Bare board for a classroom robot's controller; ten a year. Millimetres from the corner by the power jack, x along the board.

- Outline: Uno R3, 68.58 x 53.34. Fixing holes, 3.2: (13.97, 2.54), (15.24, 50.8), (66.04, 7.62), (66.04, 35.56).
- Socket strips along x, pitch 2.54, pins 0.64 square. Ways and first pin: 10 at (18.8, 50.8), 8 at (45.72, 50.8), 8 at (27.94, 2.54), 6 at (50.8, 2.54).
- Programming header, same pins and pitch, 2 x 3, centred on (64.9, 27.94).
- USB socket at (7.4, 38.1). From there: round 0.64 pins at x 0 and −2, y ±1.25; legs 1.8 x 0.8 at (−4.71, ±6.02).
- Jack at (8.3, 7.62). From there: tabs 2.2 x 0.6, along y at (0, 0) and (−6, 0), along x at (−3, −4.7).
- Children push jumpers into the strips.

Outline and positions are given, so the choices left are the laminate and the fit of each hole. FR4, 1.6 mm thick, is the usual board stock and stays stiff when jumpers are pushed in.

A 0.64 mm square pin measures 0.91 mm across its corners. A 1 mm hole lets a whole strip drop in and leaves 1.54 mm between holes for the solder pads. Between the fixing hole and the first pin of the ten-way strip, 1.46 mm of board is left.

The USB pins get 0.92 mm holes. The socket's legs, 1.97 mm across their corners, get 2.33 mm. The jack's flat tabs go in slots of 3 x 1 mm, because a round hole for a 2.2 mm tab would leave a wide gap for the solder to fill.

There are also sixteen spare holes of 0.7 mm.

CAD program (build123d, mm):

```python
"""Controller."""

from build123d import *

PITCH = 2.54  # 0.1 inch grid of the socket strips, programming header and spare holes
BOARD_L, BOARD_W, BOARD_T = 68.58, 53.34, 1.6
BOARD_OUTLINE = [(0, 0), (66.04, 0), (66.04, 2.54), (BOARD_L, 5.08), (BOARD_L, 37.85), (66.04, 40.39), (66.04, 51.82), (64.52, BOARD_W), (0, BOARD_W)]
BOARD_HOLES, BOARD_HOLE_D = [(13.97, 2.54), (15.24, 50.8), (66.04, 7.62), (66.04, 35.56)], 3.2
STRIPS = {"blue": (10, 18.8, 50.8), "green": (8, 45.72, 50.8), "black": (8, 27.94, 2.54), "yellow": (6, 50.8, 2.54)}  # ways, first pin
PIN_HOLE_D = 1
USB_AT = (7.4, 38.1)
USB_PINS, USB_PIN_HOLE_D = [(x, y) for x in (0, -2) for y in (-1.25, 1.25)], 0.92
USB_LEGS, USB_LEG_HOLE_D = [(-4.71, y) for y in (-6.02, 6.02)], 2.33
JACK_AT = (8.3, 7.62)
JACK_TABS, JACK_SLOT = [(0, 0, 90), (-6, 0, 90), (-3, -4.7, 0)], (3, 1)
ISP_AT = (64.9, 27.94)
SPARE_PADS = [(58.42 + i * PITCH, 15.7 + j * PITCH) for j in range(3) for i in range(4)] + [(12 + i * PITCH, 23.6) for i in range(4)]
SPARE_HOLE_D = 0.7

with BuildPart() as board:
    with BuildSketch():
        Polygon(*BOARD_OUTLINE, align=None)
        with Locations(*BOARD_HOLES):
            Circle(BOARD_HOLE_D / 2, mode=Mode.SUBTRACT)
        with Locations(*[(x + i * PITCH, y) for ways, x, y in STRIPS.values() for i in range(ways)]):
            Circle(PIN_HOLE_D / 2, mode=Mode.SUBTRACT)
        with Locations(ISP_AT):
            with GridLocations(PITCH, PITCH, 2, 3):
                Circle(PIN_HOLE_D / 2, mode=Mode.SUBTRACT)
        with Locations(*SPARE_PADS):
            Circle(SPARE_HOLE_D / 2, mode=Mode.SUBTRACT)
        with Locations(USB_AT):
            with Locations(*USB_PINS):
                Circle(USB_PIN_HOLE_D / 2, mode=Mode.SUBTRACT)
            with Locations(*USB_LEGS):
                Circle(USB_LEG_HOLE_D / 2, mode=Mode.SUBTRACT)
        with Locations(JACK_AT):
            with Locations(*[Location((x, y), turn) for x, y, turn in JACK_TABS]):
                SlotOverall(*JACK_SLOT, mode=Mode.SUBTRACT)
    extrude(amount=BOARD_T)

result = board.part
```
